A hydraulic valve needs its type, circuit symbol and ratings on its top face, readable for years beside oil and dirt.

Measured from the centre of that face:
- The face is 70 × 45 mm with 0.5 mm chamfers.
- Four M5 screws with 8.5 mm heads drop into it at (20.25, ±15.5) and (-20.25, ±16.25). They must go in and out with the plate in place.
- Two grooved pins, 2 mm thick with 3.5 mm heads, hold the plate at (-28.3, -8.6) and (28.3, 8.6).
- Give the print as much area as the screws allow.
- It carries no load.
- 50,000 a year.

The screw heads leave a cross-shaped area, so the plate takes that shape. It is 61.5 mm long and 22 mm wide at the ends, with a middle field of 31 × 41 mm for the print. The four inner corners have a 4.75 mm radius that follows the heads. The closest head clears the edge by 0.25 mm.

The pin holes are 2.3 mm, which gives the 2 mm pins some play while their 3.5 mm heads still cover the edge. Two pins at opposite corners also stop the plate from turning.

At this volume one stamping die cuts outline and holes together. I choose 0.5 mm aluminium 5052-H32, which lies flat and resists corrosion. The outer corners are rounded to 1.2 mm, so they don't catch a hand or a rag.

Ink on bare aluminium would rub off under oily rags, and the plate would then tell nobody anything. So I have the sheet anodised, printed with the type, symbol and ratings while the oxide layer is still open, and then sealed, which shuts the dye in under the surface. Stamping comes last, in register with the print. It leaves the cut edges bare, but 5052 resists corrosion there too. The model leaves out the print, which has no thickness.

The model, in FreeCAD:

```python
"""Nameplate, stamped from anodised sheet with the print sealed into its surface."""

import FreeCAD as App
import Part
from FreeCAD import Vector

PLATE_L, PLATE_W, PLATE_TAB_L, PLATE_TAB_W, PLATE_T = 61.5, 22, 31, 41, 0.5
PLATE_R, PLATE_NOTCH_R, PLATE_HOLE_D = 1.2, 4.75, 2.3
RIVETS = [(-28.3, -8.6), (28.3, 8.6)]


def corner_edges(shape, x, y):
    """The upright edges at (+-x, +-y)."""
    return [e for e in shape.Edges
            if abs(abs(e.CenterOfMass.x) - x) < 1e-4 and abs(abs(e.CenterOfMass.y) - y) < 1e-4]


plate = Part.makeBox(PLATE_L, PLATE_W, PLATE_T, Vector(-PLATE_L / 2, -PLATE_W / 2, 0))
tab = Part.makeBox(PLATE_TAB_L, PLATE_TAB_W, PLATE_T, Vector(-PLATE_TAB_L / 2, -PLATE_TAB_W / 2, 0))
plate = plate.fuse(tab).removeSplitter()

plate = plate.makeFillet(PLATE_NOTCH_R, corner_edges(plate, PLATE_TAB_L / 2, PLATE_W / 2))
plate = plate.makeFillet(PLATE_R, corner_edges(plate, PLATE_L / 2, PLATE_W / 2)
                         + corner_edges(plate, PLATE_TAB_L / 2, PLATE_TAB_W / 2))

for x, y in RIVETS:
    plate = plate.cut(Part.makeCylinder(PLATE_HOLE_D / 2, PLATE_T + 2, Vector(x, y, -1)))

result = plate
Part.show(result)
```
